- Carries one drive unit and one bow leg under a lake buoy, and holds its float up through foam pads on the upper face. Two per buoy, left and right: 100 a year.
- Datum: axis of the Ø226 vessel beside it; x outboard, y aft.
- Hangs under three welded brackets at -55°, 5° and 55°, which reach radius 137. Each has M3 threads at radius 121 and 132, and 3 mm weld fillets at the vessel.
- Drive unit below: four M3 on a 19 square, centred at (150, 110).
- Leg below: four M3 on 19 x 36, centred at (130, -100), with a 29 x 52 foot.
- Ø6.5 screws pass at radius 134, at 0° and ±60°, in grommets for Ø9 holes.
- Loads: 200 N up at (150, 113) or at (130, -100); 100 N fore and aft at the lower end of either unit, 118.5 below this part.
- Always in fresh water.

Every interface lies in one plane, so this is a flat plate: 4 mm 6061-T6, laser cut and anodised against the water. Having no bends or countersinks, it can be turned over to serve the other side, and one cutting file makes both.

Thickness comes from the set-down. The 200 N acts 71 mm outboard of the rear bracket's corner, where the plate is 45 mm wide: 200 × 71 / (45 × 4²/6) = 118 MPa, about half of yield. The knock on the leg gives 100 × 118.5 / (59 × 4²/6) = 75 MPa behind its foot.

The inner edge follows the vessel with 1 mm to spare, and notches clear the weld fillets. The outer edge stays at 146 mm along the bow and widens to 168 only where the drive unit needs it. M3 holes are 3.6 mm, since they meet welded and printed parts. The grommet holes are 9 mm.

The model, in CadQuery:

```python
"""Yoke. Holds the float up and carries one thruster and one bow skeg, with which it comes off; turned over, it serves the other side."""

import math
import cadquery as cq

LOBES = 6
DOME_SCREW_R = 134
WELL_R = 113
LUG_T = 6
LUG_HOLES = (8, 19)
LUG_BEARINGS = (-55, 5, 55)
WELD_ROOM = 3
YOKE_T, YOKE_SPAN, YOKE_ROUND, YOKE_MARGIN = 4, 65, 8, 18
GROMMET_HOLE = 9
YOKE_WAIST, YOKE_KNEE_Y = (146, 10), 90  # its outer edge widens between these toward the thruster
BOW_SKEG_AT = (130, -100)
BOW_SKEG_PITCH = (19, 36)
THRUSTER_X = 150
THRUSTER_Y = 92
FOOT_AT = 18
FOOT_PITCH = 19
WIDE = {3: 3.6, 4: 4.8}


def polar(r, bearing):
    return r * math.cos(math.radians(bearing)), r * math.sin(math.radians(bearing))


def circle_of(r, count, start=0, centre=(0, 0)):
    return [tuple(c + v for c, v in zip(centre, polar(r, start + 360 * k / count))) for k in range(count)]


def corners_of(width, depth, centre=(0, 0)):
    return [(centre[0] + i * width / 2, centre[1] + j * depth / 2) for i, j in ((1, 1), (-1, 1), (-1, -1), (1, -1))]


DOME_SCREWS = circle_of(DOME_SCREW_R, LOBES)
ALL_LUGS = [*LUG_BEARINGS, *(180 - bearing for bearing in LUG_BEARINGS)]
YOKE_SCREWS = [polar(WELL_R + out, bearing) for bearing in ALL_LUGS for out in LUG_HOLES]
FOOT_SCREWS = [p for side in (1, -1) for p in corners_of(FOOT_PITCH, FOOT_PITCH, (side * THRUSTER_X, THRUSTER_Y + FOOT_AT))]
BOW_SKEGS = [(side * BOW_SKEG_AT[0], BOW_SKEG_AT[1]) for side in (1, -1)]
BOW_SKEG_SCREWS = [p for at in BOW_SKEGS for p in corners_of(*BOW_SKEG_PITCH, at)]

side, end = THRUSTER_X + YOKE_MARGIN, THRUSTER_Y + FOOT_AT + YOKE_MARGIN
horn = end / math.tan(math.radians(YOKE_SPAN))
edge = [(horn, -end), (YOKE_WAIST[0], -end), YOKE_WAIST, (side, YOKE_KNEE_Y), (side, end), (horn, end)]
part = (
    cq.Workplane("XY")
    .polyline([(0, 0), *edge])
    .close()
    .extrude(YOKE_T)
    .edges("|Z and (not <X)")
    .fillet(YOKE_ROUND)
)

# The inner edge follows the well, 1 mm off it; its notches clear the lugs' welds
part = part.cut(cq.Workplane("XY").circle(WELL_R + 1).extrude(YOKE_T))
notch = (
    cq.Workplane("XY")
    .box(2 * WELD_ROOM, LUG_T + 4 * WELD_ROOM, YOKE_T, centered=(True, True, False))
    .edges("|Z")
    .fillet(1.5)
    .translate((WELL_R, 0, 0))
)
for bearing in LUG_BEARINGS:
    part = part.cut(notch.rotate((0, 0, 0), (0, 0, 1), bearing))

for places, d in ((YOKE_SCREWS + FOOT_SCREWS + BOW_SKEG_SCREWS, WIDE[3]), (DOME_SCREWS, GROMMET_HOLE)):
    part = part.faces(">Z").workplane(origin=(0, 0, 0)).pushPoints(places).hole(d)

result = part
```
